Under a ball launcher's hopper, a disc drops balls one by one. This part is the floor round and below it. Datum: the disc's axis; x rearward, z = 0 on the feed motor's face.

- Motor, below: 8 mm boss, M3 threads at x = 9 and -24, y = ±9.
- Disc: 195 across, rim's underside at z = 4.2, on six 12 x 3 glides at radius 92.5.
- Balls up to 68.6 drop at x = 58; guide them to z = -50 or lower.
- Supports at z = -11.5, M4, at (±50, ±73).
- Shells rest at z = 62.5, at (-102, ±90), (58, ±95); camera housing at z = 62, (-150, ±44).
- Spring ends at z = 74.5, (66, ±86).
- Disc sensor, 6 mm, at (-59.4, 59.4); hanging aerial at (-130, 60); display lead near (-137, 25); folded wall rests at z = 93.2, near (-118, 62).
- 100 balls, 57 N; sun. 8,000 a year.

One moulding can hold motor, disc, drop tube and shells in their places. ASA stands the sun that reaches an open hopper.

The well is 200 mm across at its top, about 2.5 mm clear of the disc all round. Above it the wall opens into an oval funnel, 232 by 208 mm at the flange, so that balls roll inward. Most walls are 2.5 mm.

Six pockets hold the glides 1.5 mm proud of the floor. They share the load of about 10 N each and spare the motor's shaft. The drop tube starts at 76 mm and narrows to 73.4 mm at z = -59.5: that is its draft, and the largest ball still has 4.8 mm.

Hollow posts reach down to the four supports, with the screw heads sunk inside them. Bosses take the screws of the shells, camera housing and spring. A blade under the flange carries the aerial, and an open notch lets the display's lead and plug through.

The part in build123d (millimetres):

```python
"""Hopper floor. The brief's datum, where the disc's axis meets the motor's face, lies at (10, 0, 317.5) here."""

import math
from build123d import *

WALL = 2.5
DRAFT = 1
RIB_DRAFT = 0.6
PAD = 0.5
BIG_PILOT = 2.8
BIG_BOSS = 7.5
SMALL_PILOT = 2.3
SMALL_BOSS = 6.4
M3_CLEAR, M4_CLEAR = 3.4, 4.5
PILOT_PLAY = 0.1
POD_SCREW = (-140, 44)
GLIDE_D = 12
GLIDE_T = 3
GEARMOTOR_HOLES, GEARMOTOR_BOSS = [(x, y) for x in (-9, 24) for y in (-9, 9)], 8
HALL_D = 6
UPRIGHT_TOP = 306
TAB_SCREW_Y = 73
TOP_TABS = (-40, 60)
DISC_X = 10
POCKET_R = 58
WELL_R, WELL_Z, WELL_TOP = 100, 320, 352
FUNNEL, FLANGE_Z = (-4, 116, 104), 379.5  # x, half length, half width
TUBE_D, TUBE_END, TUBE_DRAFT = 76, 258, 1.2
INDEX_R, INDEX_ANGLE = 84, 135
UPPER_LEDGES = [(-92, 90), (68, 95)]
DISC_GLIDE_R, DISC_GLIDE_ANGLES, DISC_GLIDE_RISE = 92.5, (35, 90, 150, 210, 270, 325), 1.5  # the loaded disc's rim rides on these
SEPARATOR_Z, SEPARATOR_SCREW = 392, (76, 86)
AERIAL_AT = (-120, 60)
AERIAL_BLADE = (18, 40, 2.2)
DISPLAY_WAY, DISPLAY_NOTCH = (-127, 25), (8, 13)  # the notch lets the lead's plug through
FLAP_T = 4
FLAP_GAP = 0.5
KNUCKLE_R = FLAP_T + FLAP_GAP / 2
SIDE_LENGTH = 160
SIDE_HINGE = (126, 414)
FRONT_UNDER, REAR_UNDER, SIDE_UNDER = 8.5, 6.5, 3  # underside of each flap above its hinge
FLAP_REST = (-108, 62, 8)  # x, y, diameter


def polar(r, angle, centre=(0, 0)):
    return centre[0] + r * math.cos(math.radians(angle)), centre[1] + r * math.sin(math.radians(angle))


def box(u0, u1, v0, v1, r=0):
    return [(u0, v0, r), (u1, v0, r), (u1, v1, r), (u0, v1, r)]


def both_sides(half):
    """Corners given for +v, continued back along their mirror image."""
    return [*half, *((u, -v, *r) for u, v, *r in reversed(half))]


def inset(corners, by):
    """The same outline, further in."""
    at = [Vector(*c[:2]) for c in corners]
    turn = math.copysign(1, sum(a.cross(b).Z for a, b in zip(at, at[1:] + at[:1])))
    out = []
    for k, c in enumerate(corners):
        a, b = (at[k] - at[k - 1]).normalized(), (at[(k + 1) % len(at)] - at[k]).normalized()
        shift = Vector(-a.Y - b.Y, a.X + b.X) * (turn * by / (1 + a.dot(b)))
        r = c[2] if len(c) > 2 else 0
        out.append((at[k].X + shift.X, at[k].Y + shift.Y, r and max(r - by * turn * math.copysign(1, a.cross(b).Z), 0.3)))
    return out


def outline(corners, plane=Plane.XY):
    """A face through corners (u, v) or (u, v, radius)."""
    at, runs = [Vector(*c[:2]) for c in corners], []
    for k, c in enumerate(corners):
        a, b = (at[k - 1] - at[k]).normalized(), (at[(k + 1) % len(at)] - at[k]).normalized()
        r, half = c[2] if len(c) > 2 else 0, math.radians(a.get_angle(b)) / 2
        runs.append([at[k] + a * (r / math.tan(half)), at[k] + (a + b).normalized() * (r / math.sin(half) - r), at[k] + b * (r / math.tan(half))] if r else [at[k]])
    edges = []
    for run, after in zip(runs, runs[1:] + runs[:1]):
        edges += [Edge.make_three_point_arc(*run)] if len(run) > 1 else []
        edges += [Edge.make_line(run[-1], after[0])] if (after[0] - run[-1]).length > 1e-6 else []
    return Face(Wire(edges)).moved(plane.location)


def prism(corners, plane, depth, draft=0.0):
    """The outline extruded along the plane's normal, narrowing by the draft."""
    if not draft:
        return Solid.extrude(outline(corners, plane), plane.z_dir * depth)
    far = outline(inset(corners, abs(depth) * math.tan(math.radians(draft))), plane.offset(depth))
    return Solid.make_loft([outline(corners, plane).outer_wire(), far.outer_wire()], ruled=True)


def post(at, way, d, length, draft=0.0):
    """A boss, pin or hole that starts at d across and narrows by the draft."""
    plane = Plane(at, z_dir=way)
    return Solid.make_cone(d / 2, d / 2 - length * math.tan(math.radians(draft)), length, plane) if draft else Solid.make_cylinder(d / 2, length, plane)


def rib(a, b, z0, z1, thick=1.8):
    """An upright rib from a to b."""
    run = Vector(*b) - Vector(*a)
    return prism(box(0, run.length, -thick / 2, thick / 2), Plane((*a, z0), x_dir=run, z_dir=UP), z1 - z0, RIB_DRAFT)


def sides(points):
    """Points (x, half width) on the left and on the right."""
    return [(x, way * y) for x, y in points for way in (-1, 1)]


def level(z):
    return Plane.XY.offset(z)


UP = (0, 0, 1)
DOWN = (0, 0, -1)
FORE = (-1, 0, 0)
CUT = Mode.SUBTRACT
FEED_MOTOR = Plane((DISC_X, 0, WELL_Z - WALL), x_dir=FORE, z_dir=UP)
UPRIGHT_HEADS = sides([(x, TAB_SCREW_Y) for x in TOP_TABS])


def motor_holes(plane):
    return [plane.from_local_coords(at) for at in GEARMOTOR_HOLES]


DROP = (DISC_X + POCKET_R, 0)
INDEX_AT = polar(INDEX_R, INDEX_ANGLE, (DISC_X, 0))
DISC_GLIDES, DISC_GLIDE_Z = [polar(DISC_GLIDE_R, a, (DISC_X, 0)) for a in DISC_GLIDE_ANGLES], WELL_Z + DISC_GLIDE_RISE - GLIDE_T


def funnel(depth=0.0):
    """The well for the disc and the slope above it, grown by depth."""
    x, a, b = FUNNEL
    rings = [(DISC_X, WELL_R - 0.6, WELL_R - 0.6, WELL_Z - depth), (DISC_X, WELL_R, WELL_R, WELL_TOP - depth * 0.3), (x, a + depth * 0.3, b, FLANGE_Z)]
    ring = lambda x, a, b, z: Wire([Edge.make_spline([(x + (a + depth) * math.cos(k * math.pi / 12), (b + depth) * math.sin(k * math.pi / 12), z) for k in range(24)], periodic=True, parameters=list(range(25)))])
    return Solid.make_loft([ring(*r) for r in rings], ruled=True)


def tilt_to_rest(run, rise, clear):
    """The angle at which a face, clear from its hinge, meets a point at run and rise from that hinge."""
    return math.degrees(math.atan2(rise, run) - math.asin(clear / math.hypot(run, rise)))


LEAF_PIN_Z = {name: under - FLAP_GAP / 2 for name, under in (("front", FRONT_UNDER), ("rear", REAR_UNDER), ("side", SIDE_UNDER))}
RIGHT_TILT = -tilt_to_rest(2 * SIDE_HINGE[0] - SIDE_LENGTH, LEAF_PIN_Z["side"], SIDE_UNDER + FLAP_T + KNUCKLE_R)

under, (px, py), (rx, ry, rd) = FLANGE_Z - WALL, POD_SCREW, FLAP_REST
(nx, ny), (deep, wide), (ax, ay), (blade, drop, thick) = DISPLAY_WAY, DISPLAY_NOTCH, AERIAL_AT, AERIAL_BLADE
flange = both_sides([(128, 26, 8), (113, 62, 30), (78, 102, 30), (-16, 114, 120), (-94, 101, 20), (-122, 72, 14), (-128, py + 5, 3), (px - 3.4, py + 3.4, 3.3), (px - 3.4, py - 3.4, 3.3), (-132, py - 5, 2)])
rest = SIDE_HINGE[1] + SIDE_UNDER / math.cos(math.radians(RIGHT_TILT)) - (SIDE_HINGE[0] - ry + rd / 2) * math.tan(math.radians(RIGHT_TILT))
with BuildPart() as floor:
    add(funnel(WALL))
    add(prism(flange, level(FLANGE_Z), -WALL))
    add(post((*DROP, WELL_Z - WALL), DOWN, TUBE_D + 2 * 2.2, WELL_Z - WALL - TUBE_END, TUBE_DRAFT))
    add([post((*at, WELL_Z - WALL), DOWN, 14, WELL_Z - WALL - UPRIGHT_TOP, DRAFT) for at in UPRIGHT_HEADS])
    add([post((*at, under), DOWN, BIG_BOSS, 10, RIB_DRAFT) for at in sides(UPPER_LEDGES)] + [post((*at, under), DOWN, SMALL_BOSS - 0.2, 6.5, RIB_DRAFT) for at in sides([POD_SCREW])])
    add([post((*at, WELL_Z - WALL + 0.5), DOWN, GLIDE_D + 5, WELL_Z - DISC_GLIDE_Z + 0.5, 10) for at in DISC_GLIDES])
    add(rib((ax, ay - blade / 2), (ax, ay + blade / 2), under, under - drop, thick))  # carries the aerial
    add(funnel(), mode=CUT)
    add([post((*at, DISC_GLIDE_Z), UP, GLIDE_D + 0.2, GLIDE_T, -RIB_DRAFT) for at in DISC_GLIDES], mode=CUT)
    add([post((*at, FLANGE_Z), UP, SMALL_BOSS + 0.3, SEPARATOR_Z - FLANGE_Z, RIB_DRAFT) for at in sides([SEPARATOR_SCREW])])
    add([post((*at, FLANGE_Z), UP, BIG_BOSS, PAD) for at in sides(UPPER_LEDGES)])
    add(post((rx, ry, rest), DOWN, rd, rest - FLANGE_Z, -RIB_DRAFT))  # the right flap folds onto this
    add(post((rx, ry, under), UP, rd - 2.6, rest - under - 2, RIB_DRAFT), mode=CUT)
    add(post((*DROP, WELL_Z), DOWN, TUBE_D, WELL_Z - TUBE_END, TUBE_DRAFT), mode=CUT)
    add([post((*at, WELL_Z), DOWN, 9.5, WELL_Z - UPRIGHT_TOP - WALL, DRAFT) for at in UPRIGHT_HEADS] + [post((*at, UPRIGHT_TOP), UP, M4_CLEAR, WALL) for at in UPRIGHT_HEADS], mode=CUT)
    add([post((*at, FLANGE_Z + PAD), DOWN, BIG_PILOT, 13.5, RIB_DRAFT) for at in sides(UPPER_LEDGES)] + [post((*at, FLANGE_Z), DOWN, SMALL_PILOT, 10, RIB_DRAFT) for at in sides([POD_SCREW])], mode=CUT)
    add([post((*at, SEPARATOR_Z), DOWN, SMALL_PILOT, SEPARATOR_Z - FLANGE_Z, RIB_DRAFT) for at in sides([SEPARATOR_SCREW])], mode=CUT)
    add(prism(box(nx - deep, nx + deep / 2, ny - wide / 2, ny + wide / 2, 2), level(FLANGE_Z), -WALL), mode=CUT)
    with BuildSketch(level(WELL_Z)):
        with Locations((DISC_X, 0)):
            Circle((GEARMOTOR_BOSS + PILOT_PLAY) / 2)
        with Locations([(p.X, p.Y) for p in motor_holes(FEED_MOTOR)]):
            Circle(M3_CLEAR / 2)
        with Locations(INDEX_AT):
            Circle(HALL_D / 2 + 0.05)
    extrude(amount=-WALL, mode=CUT)

result = floor.part
```
